We need the wheel for a quiet worm stage, 36 to 1, in a household robot: two per robot, 100,000 a year.

The worm is brass, single-start and right-handed, module 0.8, pitch diameter 7.2 mm, lead angle 6.3°. Its axis passes 18 mm from the wheel's axis and 2.6 mm above the shoulder on which the wheel seats.

The wheel sits on the end of a brass pinion, above that shoulder. There the pinion has 11 straight teeth, module 0.8, profile shift +0.35, thinned by 0.08 mm for backlash, turned down to 10 mm outside diameter and 5.6 mm long. The wheel must stay on it without play.

Peak torque is 0.4 N m, both ways; the worm runs at 6,600 rpm in grease. Free room: radius 16 mm, from 0.9 mm below the shoulder to 6.2 mm above it.

The worm slides fast, at π x 7.2 mm x 110 per second = 2.5 m/s, so I want a slippery plastic against the brass: acetal.

Thirty-six teeth of module 0.8 give a pitch diameter of 28.8 mm, and with the worm's 7.2 mm the 18 mm centres. The teeth lean at the worm's 6.3°. Such teeth would lock in a mould that opens straight, so the blank is moulded and the teeth are hobbed.

The bore is moulded with the pinion's own tooth form, 0.06 mm tight on the flanks and 0.08 mm on the outside diameter. Its teeth carry the torque and the squeeze takes out the play, so it needs no glue or screw. A cone at the lower end leads it on.

The wheel is 5.6 mm wide, as long as the spline. A recess leaves a 2.2 mm web and, once the teeth are cut, 1.8 mm of rim under them. It is round, so the blank shrinks evenly about its axis, but the sections are not even: before hobbing the rim is 15.2 - 11.6 = 3.6 mm thick. It freezes last, and a void would lie in its middle, at radius 13.4 mm, just where the tooth roots are cut. So the blank must be gated at the rim, not through the thinner web, and at three evenly spaced points, as a single gate would pull it out of round, and the first ones sawn through to look for voids.

The part in FreeCAD (millimetres):

```python
"""Worm wheel. Pressed on the pinion, whose teeth key it. Its own teeth are right-handed at the worm's lead angle, and one lies on +X level with the worm."""

import math
import FreeCAD as App
import Part
from FreeCAD import Vector

SPUR_M = 0.8
PINION_TEETH = 11
SHIFT = 0.35
WORM_M, WORM_TEETH, WORM_PITCH_R = 0.8, 36, 3.6
BACKLASH = 0.08                 # off each tooth
WORM_WHEEL_R = WORM_M * WORM_TEETH / 2
MOTOR_Z = 39.5
PINION_Z = 28.5
PINION_L = 14
WORM_WHEEL_W = 5.6
WORM_WHEEL_Z, SPLINE_R = PINION_Z + PINION_L - WORM_WHEEL_W, 5


def polar(r, angle):
    return r * math.cos(math.radians(angle)), r * math.sin(math.radians(angle))


def gear_face(m, teeth, shift=0.0, backlash=BACKLASH):
    """Involute teeth of 20 degrees, one of them on +X."""
    pitch, pressure = m * teeth / 2, math.radians(20)
    base, root, tip = pitch * math.cos(pressure), pitch + m * (shift - 1.25), pitch + m * (shift + 1)
    involute = lambda a: math.tan(a) - a
    thick = m * (math.pi / 2 + 2 * shift * math.tan(pressure)) - backlash
    half = lambda r: math.degrees(thick / 2 / pitch + involute(pressure) - involute(math.acos(min(base / r, 1))))
    low, edges = max(base, root), []
    for k in range(teeth):
        spot = lambda r, side, on=0: Vector(*polar(r, 360 * (k + on) / teeth + side * half(r)), 0)
        if low > root:
            edges.append(Part.LineSegment(spot(root, -1), spot(low, -1)).toShape())
        edges.append(Part.Arc(*(spot(r, -1) for r in (low, (low + tip) / 2, tip))).toShape())
        edges.append(Part.LineSegment(spot(tip, -1), spot(tip, 1)).toShape())
        edges.append(Part.Arc(*(spot(r, 1) for r in (tip, (low + tip) / 2, low))).toShape())
        if low > root:
            edges.append(Part.LineSegment(spot(low, 1), spot(root, 1)).toShape())
        edges.append(Part.LineSegment(spot(root, 1), spot(root, -1, 1)).toShape())
    return Part.Face(Part.Wire(edges))


hub, rim, web = SPLINE_R + 1.9, WORM_WHEEL_R - 1.25 * WORM_M - 1.8, 2.2
twist = math.degrees(WORM_M / (2 * WORM_PITCH_R) / WORM_WHEEL_R)    # degrees per mm of width
teeth = gear_face(WORM_M, WORM_TEETH).rotated(Vector(0, 0, 0), Vector(0, 0, 1), twist * (WORM_WHEEL_Z - MOTOR_Z))

# Toothed blank, swept up the axis and turned by a helix
axis = Part.Wire([Part.LineSegment(Vector(0, 0, 0), Vector(0, 0, WORM_WHEEL_W)).toShape()])
helix = Part.Wire(Part.makeHelix(360 / twist, WORM_WHEEL_W, 1).Edges)
sweep = Part.BRepOffsetAPI.MakePipeShell(axis)
sweep.setAuxiliarySpine(helix, True, 0)
sweep.add(teeth.OuterWire)
sweep.build()
sweep.makeSolid()
wheel = sweep.shape()

# Recess between hub and rim, rounded at the web
depth = WORM_WHEEL_W - web
recess = Part.makeCone(rim - 0.1, rim, depth, Vector(0, 0, web)).cut(
    Part.makeCone(hub + 0.1, hub, depth, Vector(0, 0, web)))
recess = recess.Solids[0]
recess = recess.makeFillet(0.5, [e for e in recess.Edges if abs(e.CenterOfMass.z - web) < 1e-3])
wheel = wheel.cut(recess)

# Splined bore with a lead-in
spline = gear_face(SPUR_M, PINION_TEETH, SHIFT, BACKLASH + 0.06).extrude(Vector(0, 0, WORM_WHEEL_W))
spline = spline.common(Part.makeCylinder(SPLINE_R - 0.04, WORM_WHEEL_W))
wheel = wheel.cut(spline)
wheel = wheel.cut(Part.makeCylinder(SPLINE_R - 0.75, WORM_WHEEL_W))
wheel = wheel.cut(Part.makeCone(SPLINE_R + 0.2, SPLINE_R - 0.8, 1))

result = wheel.removeSplitter()
Part.show(result)
```
